Both long sides of a micro hobby servo carry the brand's artwork, which needs at least 15 x 11 mm. Each side has a sunk bed 18 mm long, 16 mm high and 0.08 mm deep, crossed by a case joint 5.2 mm above the base where the plastic surface bends by 1°; nothing may stand out of the bed, since the servo slides through a close cut-out. Handling and damp air are the only loads, and 4,000,000 pieces are used a year.

The bed's depth comes first: film of 0.05 mm stays 0.03 mm below the surface around it, so the cut-out does not scrape it. That 0.05 mm is the whole label, about 0.025 mm of PET and 0.02 mm of adhesive, with the print; PET of 0.05 mm with the same adhesive would come to 0.07 mm and leave only 0.01 mm. PET keeps its size in damp air, and at this thickness it follows the 1° bend over the joint.

The label is 17.6 mm long, which leaves 0.2 mm at each end of the bed for placing it by hand or machine. Its 12.6 mm height holds the artwork and leaves 3.4 mm of the bed free, so it can cross the joint and still stay clear of the base edge. Corners of 0.5 mm radius lift less easily than sharp ones. A plain outline suits die cutting from a roll of self-adhesive film, the natural choice for four million pieces.

CAD program (OpenSCAD, mm):

```openscad
// Label.

$fn = 96;

LABEL_L = 17.6;
LABEL_H = 12.6;
LABEL_T = 0.05;
LABEL_R = 0.5;

module rounded_rectangle(width, height, radius) {
    offset(r = radius)
        square([width - 2 * radius, height - 2 * radius], center = true);
}

linear_extrude(height = LABEL_T)
    rounded_rectangle(LABEL_H, LABEL_L, LABEL_R);
```
